A mopping robot carries its clean water in this tank.

Datum: the tank's centre on a steel shelf, x rearward, y right, z up, in mm.

- Content 17 L, with the surface 12 mm below an overflow pipe that ends at z 313. The 32 mm pipe stands inside the tank.
- Fittings through the floor: 20 mm holes at (46, −115), (56, −160) and (46, 115); a 42.5 mm hole for the overflow at (−5, 150).
- A 90 mm plug cap closes the filler, at the centre of the top.
- It is lowered through an opening from x −88 to 264, y ±196. The waste tank stands in the same opening, with its front at x 90.
- Four rubber stops of 20 mm diameter stand on the shelf at about (±87.5, ±192).
- 12 mm foam strips hold it down. Their rails are at z 334, above y ±177.
- Detergent, and the shaking of a moving robot.
- 1,500 a year.

Seventeen litres in one seamless hollow piece, at 1,500 a year, suits rotational moulding: the mould is cheap and there is no joint to leak. Detergent doesn't attack HDPE, but can crack it where it is under stress, so the powder must be a grade with high stress-crack resistance.

The tank measures 172 × 382 × 326 mm with 5 mm walls. Inside, about 58,900 mm² of floor times 296 mm of depth is 17.4 L, or 17.2 L without the overflow pipe; a tank 1% small holds 16.8 L to that mark.

Rotational moulding holds about 1%, which is 3.3 mm of height. The tank therefore squeezes the foam by 4 mm, so a short one still touches it. The upright corners have a radius of 24 mm and leave the round stops about 1.5 mm.

Two shallow flutes, 7 mm deep, stiffen each broad side against bulging. Top and bottom edges are rounded by 10 mm so the powder flows into them. The tank shrinks away from its mould, so it needs no draft. The filler and the four floor holes are routed afterward, because fittings need truer holes than the mould gives.

The model, in CadQuery:

```python
"""Clean tank. 17 litres, 12 mm under the overflow."""

import math
import cadquery as cq

TANK_L, TANK_W, TANK_H, TANK_WALL, TANK_EDGE = 172, 382, 326, 5, 10
CLEAN_X = -101
FILLER_D = 90
BARB_D = 20
CONNECTOR_HOLE = 42.5
OVERFLOW = (-106, 150)
BARBS = FILL, SUPPLY = [(-55, -115), (-45, -160)]
LEVEL_SENSOR = (-55, 115)


def tank_body(by=0):
    """Two flutes stiffen each broad side. It shrinks away from its mould, and needs no draft."""
    x, y = TANK_L / 2 - by, TANK_W / 2 - by
    shift = by * math.tan(math.atan2(7, 18) / 2)
    side = [(x, 72 - shift), (x - 7, 90 - shift), (x - 7, 108 + shift), (x, 126 + shift), (x, y)]
    half = side + [(-u, v) for u, v in side[::-1]]
    outline = half + [(u, -v) for u, v in half[::-1]]
    return (
        cq.Workplane("XY", origin=(0, 0, by))
        .polyline(outline)
        .close()
        .extrude(TANK_H - 2 * by)
        # the bottoms of the flutes
        .edges("|Z")
        .filter(lambda e: 80 < abs(e.Center().y) < 118)
        .fillet(18 + by)
        # the lips of the flutes
        .edges("|Z")
        .filter(lambda e: 60 < abs(e.Center().y) < 80 or 120 < abs(e.Center().y) < 130)
        .fillet(18 - by)
        # the corners of the tank
        .edges("|Z and (>Y or <Y)")
        .fillet(24 - by)
        .faces("<Z or >Z")
        .edges()
        .fillet(TANK_EDGE - by)
    )


CLEAN_FLOOR = [((x - CLEAN_X, y), d) for (x, y), d in [(at, BARB_D) for at in BARBS + [LEVEL_SENSOR]] + [(OVERFLOW, CONNECTOR_HOLE)]]

result = tank_body().cut(tank_body(TANK_WALL))
result = result.cut(cq.Workplane("XY", origin=(0, 0, TANK_H - 6)).circle(FILLER_D / 2).extrude(6))
for at, d in CLEAN_FLOOR:
    result = result.cut(cq.Workplane("XY").center(*at).circle(d / 2).extrude(6))
```
